Under each motor of a six-rotor drone a speed controller sits in a cast housing, open below; this piece closes the housing, carries the controller and takes away its heat. With the motor's axis as datum and distances counted away from the hub, the housing's rim runs from -78 to 39 mm, 52 mm wide with 8 mm corners, and has M3 threads at -43, -18 and 18 mm, 20.5 mm to each side, while the bonded controller covers -72 to 14 mm, 28 mm wide. Below lies the arm clamp's flat top, 48 mm wide from -39 to 41 mm, with an opening for the leads from 23 to 36 mm, 20 mm wide with 3.5 mm corners; spray and rotor wash reach the underside, and 12,000 are needed a year.

The job is a flat lid that conducts heat, so it is aluminium sheet: 5052-H32, which stands up well to wet weather. At 1.5 mm it spreads the controller's heat sideways into the arm clamp below and into the part that hangs free in the rotor's wash.

At 12,000 a year a compound die pays for itself against laser cutting. It pierces the holes and blanks the outline in one stroke, so they stay true to each other. The shape suits the die: the narrowest strip, between the lead opening and the outer edge, is 3 mm, twice the sheet's thickness.

The outline follows the housing's rim, and the opening matches the clamp's, so the leads meet no step. Six 3.4 mm holes clear the M3 screws.

CAD program (FreeCAD, mm):

```python
"""Controller floor."""

import FreeCAD as App
import Part
from FreeCAD import Vector

CLAMP_SCREWS = (18, 20.5)
WIRE_WINDOW, WINDOW_CORNER = (23, 36, 20), 3.5  # from, to, width
FLOOR_T = 1.5
BOX_FROM, BOX_END, BOX_HALF, BOX_CORNER = -78, 39, 26, 8
FLOOR_SCREWS = (-43, 20.5)
CLEAR = {3: 3.4, 4: 4.5, 5: 5.5}


def corners(x, y):
    return [(x, y), (-x, y), (-x, -y), (x, -y)]


def rounded_plate(start, end, wide, corner):
    plate = Part.makeBox(end - start, wide, FLOOR_T, Vector(start, -wide / 2, 0))
    upright = [e for e in plate.Edges if abs(e.CenterOfMass.z - FLOOR_T / 2) < 1e-6]
    return plate.makeFillet(corner, upright)


def wire_window():
    start, end, wide = WIRE_WINDOW
    return rounded_plate(start, end, wide, WINDOW_CORNER)


def box_outline():
    return rounded_plate(BOX_FROM, BOX_END, 2 * BOX_HALF, BOX_CORNER)


def box_screws():
    return corners(*CLAMP_SCREWS) + [(FLOOR_SCREWS[0], y) for y in (FLOOR_SCREWS[1], -FLOOR_SCREWS[1])]


floor = box_outline().cut(wire_window())
for x, y in box_screws():
    floor = floor.cut(Part.makeCylinder(CLEAR[3] / 2, FLOOR_T, Vector(x, y, 0)))

result = floor
Part.show(result)
```
